Each of a drone's four motors sits at the end of a 25 mm tube. Behind it the housing ends abruptly, and we want a fairing that closes the step down to the tube and covers the metal flange there.

Measure along the tube from the motor's axis, and heights from the tube's centre. At the two fixed motors the housing ends at 41 mm, where it is 50 mm wide and reaches 26 mm down and 17 mm up. At the two tilting ones a separate cover ends 3 mm sooner. The flange fills 41 to 46 mm, up to 34 mm wide and 25 mm high; the tube starts behind it. On the underside, 60 mm from the motor, an M3 x 8 button-head screw goes through the 1 mm tube wall into a tapped plug. It holds tube, plug and fairing together. Motor leads run in a bush inside the plug, 7 mm from the centre, and the screw mustn't touch them.

It meets propeller wash, dust and handling. That makes 800 a year.

The screw decides the most important size. Its head seats 15.2 mm below the tube's centre, so an 8 mm screw ends at 7.2 mm, just short of the bush around the leads, and still uses nearly the plug's full wall for thread. A boss 8.8 mm across carries that seat, with a 6.4 mm bore for the head.

The shape runs from the housing's outline at 41 mm to a rounded square 28.4 mm across at 80 mm. The wall is 1.1 mm, and the hollow front covers the flange. The last 4 mm are solid around the tube, which gives the thin end a firm ring. The bore is 25.2 mm, so the fairing slides on along the tube before the motor's fitting goes in.

The section changes along its length and reaches further down than up, so I sinter it in PA12 and paint it. Even 800 a year doesn't justify a mould for it here.

The part in build123d (millimetres):

```python
"""Boom cone."""

import math
from bisect import bisect
from build123d import *

M3_CLEAR = 3.4
BOOM_D = 25
PLUG_SCREW_AT = 60
CONE = [(41, 25, -26, 17), (52, 20.5, -24, 16), (66, 16, -18.5, 14.8), (80, 14.2, -14.2, 14.2)]
POD_FULLNESS = 3
POD_WALL = 1.1
CONE_SEAT = 15.2
HIGH = (Align.CENTER, Align.CENTER, Align.MAX)


def rod(start, end, d):
    way = Vector(end) - Vector(start)
    return Solid.make_cylinder(d / 2, way.length, Plane(start, z_dir=way))


def facing(at, way):
    """A place whose z points along way."""
    return Plane(at, z_dir=way).location


def polar(radius, angle):
    return radius * math.cos(math.radians(angle)), radius * math.sin(math.radians(angle))


def row_at(rows, y):
    """The row at y, on curves that pass through the given rows and never overshoot them."""
    rates = [[(v - u) / (b[0] - a[0]) for u, v in zip(a, b)] for a, b in zip(rows, rows[1:])]
    slopes = [rates[0], *([2 * p * q / (p + q) if p * q > 0 else 0 for p, q in zip(a, b)] for a, b in zip(rates, rates[1:])), rates[-1]]
    k = min(max(bisect([r[0] for r in rows], y) - 1, 0), len(rows) - 2)
    h = rows[k + 1][0] - rows[k][0]
    t = (y - rows[k][0]) / h
    return tuple((1 + 2 * t) * (1 - t) ** 2 * a + t * (1 - t) ** 2 * h * p + t * t * (3 - 2 * t) * b + t * t * (t - 1) * h * q
                 for a, b, p, q in zip(rows[k], rows[k + 1], slopes[k], slopes[k + 1]))


def oval(rows, y, wall, fullness):
    """The section at y, one wall inside the skin. Fullness 2 is an ellipse."""
    here, ahead = row_at(rows, y), row_at(rows, y + 0.01)
    inset = [wall * math.hypot(1, (b - a) / 0.01) for a, b in zip(here, ahead)]
    half, bottom, top = here[1] - inset[1], here[2] + inset[2], here[3] - inset[3]
    points = []
    for k in range(20):
        u, v = polar(1, 18 * k - 81)
        reach = (abs(u) ** fullness + abs(v) ** fullness) ** (-1 / fullness)
        points.append(Vector(half * u * reach, y, (top + bottom) / 2 + (top - bottom) / 2 * v * reach))
    return Wire([Edge.make_spline(points, periodic=True, parameters=list(range(21)))])


def body(rows, start, end, wall, fullness, count, blunt=False):
    """A loft from start to end; its sections close up towards a blunt end."""
    shares = [math.sin(k / (count - 1) * 1.42) / math.sin(1.42) if blunt else k / (count - 1) for k in range(count)]
    return Solid.make_loft([oval(rows, start + (end - start) * s, wall, fullness) for s in shares])


start, end = CONE[0][0], CONE[-1][0]
with BuildPart() as cone:
    add(body(CONE, start, end, 0, POD_FULLNESS, 6))
    add(body(CONE, start - 1, end - 4, POD_WALL, POD_FULLNESS, 6), mode=Mode.SUBTRACT)
    with BuildPart():
        with Locations((0, PLUG_SCREW_AT, -10)):
            Cylinder(4.4, 20, align=HIGH)
        add(body(CONE, PLUG_SCREW_AT - 6, PLUG_SCREW_AT + 6, POD_WALL / 2, POD_FULLNESS, 3), mode=Mode.INTERSECT)
    add(rod((0, start, 0), (0, end, 0), BOOM_D + 0.2), mode=Mode.SUBTRACT)
    with Locations(facing((0, PLUG_SCREW_AT, -30), (0, 0, -1))):
        CounterBoreHole(M3_CLEAR / 2, 3.2, 30 - CONE_SEAT, 20)

result = cone.part
```
